Floating pulley at a robot's ankle that links two load-carrying cords. Datum: ankle axis and the leg's middle plane, positive outward.
- Upper cord: in the middle plane, 24 mm from the axis, 165 N. It ends here.
- Lower cord: leaves on the outer side, and must move half as far as the upper one. 330 N. It ends here too, in a spliced eye like the upper.
- Two light cords pass side by side on the inner side at 17 mm radius, and lift off when the leg folds.
- All cords are 1 mm polyethylene.
- Turns less than half a turn on a fixed 3 mm pin, between link faces 11.2 mm apart.
- Another 3 mm pin crosses the leg 30 mm from the axis.
- Four a year.

Half the movement means half the radius, so the lower cord gets 12 mm, in a groove 2.9 mm outside the middle plane. The crossing pin leaves 28.5 mm of radius; I stop at 27.

ABS printed solid takes the three steps in one piece, lying on its flat inner face. Knots would cut into it at these pulls, so each eye lies round a steel pin in a reamed hole: 4 mm for the upper cord, 6 mm for the lower. That averages about 9 and 7 MPa on the plastic. Under each pin the groove's floor is flattened to let the eye through, and blends back into the drum.

The groove for the two light cords is 2.2 mm wide and runs right out to the rim, so they stay between its flanges when they lift off.

The pulley is 10.4 mm wide. A flanged bush is sunk into either face and stands 0.25 mm proud, which leaves 0.15 mm to the link.

The model, in FreeCAD:

```python
"""Ankle pulley. Three radii: the extensors' on the inner side, the upper main tendon's, and the lower main tendon's at half of it.
The extensors lift off their drum as the leg folds, so their groove goes on to the rim."""

import math
import FreeCAD as App
import Part
from FreeCAD import Vector

PIN_GRIP = 0.05
BUSH_D = 4.5
BUSH_FLANGE_D = 7.5
LEAD_IN = 0.3
CORD_D = 1
ANKLE_PULLEY_D, ANKLE_STEP_D, ANKLE_DISC, ANKLE_HUB, ANKLE_FACE = 54, 32, 2, 4.7, 5.2
ANKLE_CORD_R, LOWER_CORD_R, EXTENSOR_R = 24, 12, 17
LOWER_GROOVE, EXTENSOR_GROOVE, FLARE = (ANKLE_DISC, 3.8), (-4.2, -ANKLE_DISC), 0.3
ANCHORS = {"Upper anchor": (22.5, 0, 4, 6, ANKLE_DISC), "Lower anchor": (11.5, 180, 6, 10, ANKLE_FACE)}
EYE_ROOM, EYE_BLEND, ANCHOR_BOSS_D = CORD_D + 0.2, 0.5, 7  # under each pin the groove's floor is flat, and blends into the drum with half of its radius
SPARE_HOLES, SPARE_D, SPARE_PITCH = {"Upper anchor": (21, 5), "Lower anchor": (8.5, 3)}, 2, 60  # radius and number; they keep clear of the grooves' floors and blends
UP, DOWN = Vector(0, 0, 1), Vector(0, 0, -1)


def polar(r, angle, z=0):
    return Vector(r * math.cos(math.radians(angle)), r * math.sin(math.radians(angle)), z)


def boss(at, along, d, length):
    return Part.makeCylinder(d / 2, length, at, along)


def sink(at, along, d, depth):
    """A 90 degree countersink or lead-in, d across at its mouth."""
    return Part.makeCone(d / 2, d / 2 - depth, depth, at, along)


def bore(at, along, d, depth, lead=0):
    tools = [boss(at, along, d, depth)]
    if lead:
        tools.append(sink(at, along, d + 2 * lead, lead))
    return tools


def pivot(x, y, d, half):
    """A hole right through the hub, with a lead-in on either face."""
    return bore(Vector(x, y, half), DOWN, d, 2 * half, LEAD_IN) + [sink(Vector(x, y, -half), UP, d + 2 * LEAD_IN, LEAD_IN)]


def drum_floor(anchor, cord_r):
    """The floor of a main tendon's groove: round, but for the flat that lets its eye pass under the anchor pin."""
    root, (radius, angle, d, *_) = cord_r - CORD_D / 2, ANCHORS[anchor]
    flat, blend = radius - d / 2 - EYE_ROOM, EYE_BLEND * cord_r
    x = flat - blend
    y = math.sqrt((root - blend) ** 2 - x ** 2)
    turn = math.degrees(math.atan2(y, x))
    above, below = Vector(x, y, 0), Vector(x, -y, 0)
    floor = Part.Face(Part.Wire([
        Part.LineSegment(Vector(flat, -y, 0), Vector(flat, y, 0)).toShape(),
        Part.Arc(Vector(flat, y, 0), above + polar(blend, turn / 2), polar(root, turn)).toShape(),
        Part.Arc(polar(root, turn), Vector(-root, 0, 0), polar(root, -turn)).toShape(),
        Part.Arc(polar(root, -turn), below + polar(blend, -turn / 2), Vector(flat, -y, 0)).toShape(),
    ]))
    return floor.rotated(Vector(0, 0, 0), UP, angle)


def turned(*points):
    """A profile of (radius, z) points, revolved about the pulley's axis."""
    outline = [Vector(x, 0, z) for x, z in points]
    return Part.Face(Part.makePolygon(outline + outline[:1])).revolve(Vector(0, 0, 0), UP, 360)


r, step, core, slit = ANKLE_PULLEY_D / 2, ANKLE_STEP_D / 2, EXTENSOR_R - CORD_D / 2, EYE_ROOM / 2
(low, top), wall = EXTENSOR_GROOVE, LOWER_GROOVE[1]
upper, lower = drum_floor("Upper anchor", ANKLE_CORD_R), drum_floor("Lower anchor", LOWER_CORD_R)

pulley = turned((0, -ANKLE_FACE), (r, -ANKLE_FACE), (r, low - FLARE), (r - 1, low), (core, low), (core, top), (r, top), (r, -CORD_D), (ANKLE_CORD_R, -slit), (0, -slit))
pulley = pulley.multiFuse([
    turned((0, slit), (ANKLE_CORD_R, slit), (r, CORD_D), (r, ANKLE_DISC), (0, ANKLE_DISC)),
    turned((0, wall), (step - 1, wall), (step, wall + FLARE), (step, ANKLE_FACE), (0, ANKLE_FACE)),
    upper.translated(Vector(0, 0, -slit)).extrude(Vector(0, 0, 2 * slit)),
    lower.translated(Vector(0, 0, ANKLE_DISC)).extrude(Vector(0, 0, wall - ANKLE_DISC)),
]).removeSplitter()
pulley = pulley.fuse(boss(polar(*ANCHORS["Upper anchor"][:2], low), UP, ANCHOR_BOSS_D, top - low)).removeSplitter()

holes = []
for way in (1, -1):
    holes += bore(Vector(0, 0, way * ANKLE_HUB), Vector(0, 0, way), BUSH_FLANGE_D + 0.4, ANKLE_FACE - ANKLE_HUB)
holes += pivot(0, 0, BUSH_D, ANKLE_HUB)
for anchor, (radius, angle, d, _, end) in ANCHORS.items():
    holes += bore(polar(radius, angle, end), DOWN, d - PIN_GRIP, end + ANKLE_FACE, LEAD_IN)
    ring, count = SPARE_HOLES[anchor]
    start = angle + 180 - SPARE_PITCH * (count - 1) / 2
    for i in range(count):
        holes += bore(polar(ring, start + i * SPARE_PITCH, ANKLE_FACE), DOWN, SPARE_D, 2 * ANKLE_FACE)
for hole in holes:
    pulley = pulley.cut(hole)

result = pulley.removeSplitter()
Part.show(result)
```
